Behind its batteries, a drone's pod narrows toward the tail. All the electronics there stand on one tray, which this brief covers. x runs aft from the nose, y from the centre line, in mm.

- Four frames carry it on level sills: at x 786 to 790 (opening 92 wide), 945 to 949 (146 wide), 1036 to 1040 (134 wide) and 1298 to 1302 (66 wide).
- The frame at 945 slides on from behind and must stop against the tray; its tabs reach in to y ±60.1.
- Two circuit boards, 110 x 58, are centred at x 887, y ±31, on M3 standoffs 4.5 in from their edges. Air should reach their undersides.
- Aft of them stand an autopilot (72 x 44 at x 992), two switches (56 x 40 at 1073), two sockets at 1126 (the battery plugs are pushed down into them by hand), a radio (40 x 62 at 1162) and a motor controller (70 x 34 at 1235).
- The units aft of x 1040 weigh 0.35 kg; manoeuvres reach 4 g.
- 100 a year.

What counts here is low mass over a long, flat area, so I cut the tray from 2 mm plywood by laser. Adhesive tape and glue hold on it, and it insulates.

The longest free span is 170 mm, from a half frame under the sockets, at 1128, to 1298. At 4 g the 0.35 kg aft of x 1040 weighs 14 N. Even if all of it is spread over this span, that bends the 65 mm wide middle with about 300 N mm, or about 7 MPa, which plywood bears easily.

Plugging in the batteries is what calls for the half frame. Without it, the tray is free from 1040 to 1298, and a push of 50 N on a socket, 86 mm from the frame, bends it with up to 2900 N mm. On the 81 mm of width that the slot for the half frame's tongue leaves there, that is about 53 MPa, which leaves thin plywood little in hand, and the tray sags by 7 to 23 mm, depending on how firmly the frame at 1036 holds it. So I have asked the designer of the pod's frames for a fifth sill right under the sockets, which takes the push straight down: a half frame of 4 mm plywood at x 1124 to 1128, from the tray's underside to the pod's belly and glued to both. It has a window of 80 x 26 mm for the air, 9 mm below the tray, and a tongue 20 mm wide and 2 mm high that goes up into the tray. The glue under the tray holds it down when the plugs are pulled out again. The half frame goes in from below, after the frames at 945 and 1036, which slide on from behind. Without it the tray is too soft for the plugs, so no tray should be made until the half frame is settled.

The outline widens and narrows with the frames: 91.6 mm through the first opening, 127 under the boards, then tapering to 44 at the tail. At x 945 it narrows from 127 to 120 mm, and these shoulders stop the frame that comes from behind.

Eight 3.4 mm holes take the standoff screws. Under each board an 82 x 38 mm opening lets air through and saves weight. It leaves 24 mm of wood between the two openings and 13.5 mm along each edge. Between the two sockets, a slot of 20.3 x 4.3 mm takes the half frame's tongue and so sets it right under them.

CAD program (OpenSCAD, mm):

```openscad
// Avionics tray.

$fn = 96;

LATCH_X_REAR = 947;
FRAME_T = 4;
TRAY_T = 2;
TRAY_HALF = 63.5;
TRAY_NECK = 60;
STOP_FRAME_X = 786;
CONE_FRAME_X = 1036;
TAIL_FRAME_X = 1298;
BOARD = [110, 58];
BOARD_INSET = 4.5;
LIFT_BOARD_AT = [887, -31];
SUPPLY_BOARD_AT = [887, 31];
PACK_SOCKET_X = 1126;
SOCKET_FRAME_TONGUE = 20;  // width; the half frame under the sockets comes up into the tray with it
RADIO_X = 1162;
BOARD_HOLES = [for (sx = [-1, 1], sy = [-1, 1]) [sx * (BOARD.x / 2 - BOARD_INSET), sy * (BOARD.y / 2 - BOARD_INSET)]];
BOARD_POSTS = [for (at = [LIFT_BOARD_AT, SUPPLY_BOARD_AT], hole = BOARD_HOLES) at + hole];

shoulder = LATCH_X_REAR - FRAME_T / 2;
edge = [
    [STOP_FRAME_X, 45.8],
    [STOP_FRAME_X + FRAME_T, 45.8],
    [STOP_FRAME_X + FRAME_T, TRAY_HALF],
    [shoulder, TRAY_HALF],
    [shoulder, TRAY_NECK],
    [shoulder + 7, TRAY_NECK],
    [CONE_FRAME_X + FRAME_T, 55],
    [PACK_SOCKET_X + 8, 50],
    [RADIO_X + 20, 36],
    [TAIL_FRAME_X + FRAME_T, 22]
];

module rounded_rectangle(size, r) {
    offset(r = r)
        square([size.x - 2 * r, size.y - 2 * r], center = true);
}

module tray() {
    linear_extrude(height = TRAY_T)
        difference() {
            polygon(concat(
                [for (p = edge) [p.x, -p.y]],
                [for (i = [len(edge) - 1 : -1 : 0]) edge[i]]
            ));
            for (at = BOARD_POSTS)
                translate(at)
                    circle(r = 1.7);
            for (at = [LIFT_BOARD_AT, SUPPLY_BOARD_AT])
                translate(at)
                    rounded_rectangle([82, 38], 8);
            // slot for the half frame's tongue, between the sockets
            translate([PACK_SOCKET_X, 0])
                square([FRAME_T + 0.3, SOCKET_FRAME_TONGUE + 0.3], center = true);
        }
}

tray();
```
